In a drum motor this fixed piece holds the first planetary stage's ring and carries the belt's bending load past the second stage.

Distances run from the motor shield's face.
- Shield: 54.96 mm spigot, 2.5 mm long; three M4 rods at 31 mm radius reach 14 mm in.
- First ring: 54.8 mm, from 2.7 to 10.5 mm, with three 5.8 mm keys out to 30 mm radius, midway between the rods.
- Turning carrier: 42 mm across up to 18.25 mm, then 29.2 mm.
- Second stage, from 24.25 mm: 25 mm sun; three pairs of 21.3 mm planets, two to a pin, at 20.6 mm radius, in line with the keys; turning ring, 58.2 mm inside its teeth. The planets' 5 mm pins reach back to 20.5 mm.
- Pin plate at 42.5 mm: three 5.5 mm holes at 21.5 mm radius, in line with the rods.
- Shell, turning with the second stage's ring: 76 mm bore round this piece.
- 38 N·m bending.
- Oil, 15 mm below the axis, must reach the first stage however mounted.
- 10,000 a year.

The second stage's ring turns outside its planets, so nothing fixed can pass round it. The bending has to go between the planets. Three posts 12 mm thick at the root and 18.5 mm long do this, 4.4 mm clear of the planets and 1.6 mm inside the ring's teeth. Bending puts 38,000 / (1.5 × 21.5) = 1,180 N on the worst post. At its thin end, 11.2 mm with a 5 mm hole, that is 15 MPa.

Posts, floor and ring seat are one A380 die casting with draft. The ring seat and pin holes are milled in one set-up, so the two stages line up.

The 55 mm seat is 10.5 mm deep: 7.8 mm for the ring, 0.2 mm of play and 2.5 mm for the shield's spigot, which shuts it in. Three slots take the ring's keys. The 5 mm floor fits between the carrier and the second planets and supports their pins.

Six holes of about 6 mm let oil through. One is always within 30° of the bottom, at least 18.6 mm below the axis.

The part in FreeCAD (millimetres):

```python
"""Gear housing. z = 0 is the floor's front face, with the posts for the pin plate; the fixed ring is keyed in the mouth. The motor shield's face is at z = 24, and the brief's distances run from it towards -z. With stock: as cast."""

import FreeCAD as App
import Part
from FreeCAD import Vector

TIE_R = 31
SUN_2 = (1.25, 18, 0, 0.16)
PLANET_2 = (1.25, 15, 0, 0)
FACE = 8
ORBIT_2 = SUN_2[0] * (SUN_2[1] + PLANET_2[1]) / 2
PIN_D = 5
PIN_2_PLAY = 0.1
THRUST, FLOAT = 0.5, 0.25  # the second planets' collars stand proud of their teeth, and clear of the floor and the pin plate
PLANET_2_L = FACE + 2 * THRUST
RING_1_D = 55
KEY_W = 6
BOX_D = 71
BOX_L = 24
BOX_FLOOR = 5
BOX_EYE = 30.5
BOX_SEAT = 10.5
BOX_OIL_D = 6
POST_D = 12
POST_R = 21.5
POST_H = 2 * (PLANET_2_L + FLOAT)
THIRDS = (0, 120, 240)  # planets and keys
BETWEEN = (60, 180, 300)  # posts and tie rods


def section(*points):
    """Half section to revolve about z, from (radius, z) corners."""
    corners = [Vector(r, 0, z) for r, z in points]
    return Part.Face(Part.makePolygon(corners + corners[:1]))


def round_about(shape, radius, angles):
    return [shape.translated(Vector(radius, 0, 0)).rotated(Vector(0, 0, 0), Vector(0, 0, 1), angle) for angle in angles]


stock = 0.0

r, bore, seat, mouth = BOX_D / 2, RING_1_D / 2, BOX_L - BOX_SEAT, BOX_L + stock
box = section((BOX_EYE / 2, 0), (r + 1.2 * stock, 0), (r + 0.9 * stock, BOX_FLOOR), (bore + 3.3, BOX_FLOOR), (bore + 2.8, mouth), (bore - 0.8, mouth),
              (bore - 1.5, BOX_FLOOR), (BOX_EYE / 2 + 0.3, BOX_FLOOR)).revolve(Vector(0, 0, 0), Vector(0, 0, 1), 360)
for radius, corner in ((bore + 3.3, 0.8), (bore - 1.5, 1)):
    foot = [e for e in box.Edges if isinstance(e.Curve, Part.Circle)
            and abs(e.Curve.Radius - radius) < 0.01 and abs(e.CenterOfMass.z - BOX_FLOOR) < 0.01]
    box = box.makeFillet(corner, foot)

tie = Part.makeCone(4.2, 3.8, mouth - BOX_FLOOR, Vector(0, 0, BOX_FLOOR))
post = Part.makeCone(POST_D / 2 - 0.4, POST_D / 2, POST_H + stock, Vector(0, 0, -POST_H - stock))
box = box.multiFuse(round_about(tie, TIE_R, BETWEEN) + round_about(post, POST_R, BETWEEN)).removeSplitter()

x = bore - 3
keyway = Part.Face(Part.makePolygon([
    Vector(x, -KEY_W / 2, seat),
    Vector(x, KEY_W / 2, seat),
    Vector(x, KEY_W / 2 + 0.4, BOX_L + 1),
    Vector(x, -KEY_W / 2 - 0.4, BOX_L + 1),
    Vector(x, -KEY_W / 2, seat),
])).extrude(Vector(8, 0, 0))
box = box.cut(round_about(keyway, 0, THIRDS))

# however it is mounted, one lets the oil in to the first stage
oil = Part.makeCone(BOX_OIL_D / 2 - 0.3, BOX_OIL_D / 2, BOX_FLOOR)
box = box.cut(round_about(oil, POST_R, range(30, 360, 60)))

if not stock:
    box = box.cut(Part.makeCylinder(bore, BOX_SEAT, Vector(0, 0, seat)))
    for radius, angles, d in ((POST_R, BETWEEN, 5), (TIE_R, BETWEEN, 4), (ORBIT_2, THIRDS, PIN_D + PIN_2_PLAY)):
        hole = Part.makeCylinder(d / 2, 2 * BOX_L, Vector(0, 0, -BOX_L))
        box = box.cut(round_about(hole, radius, angles))

result = box.removeSplitter()
Part.show(result)
```
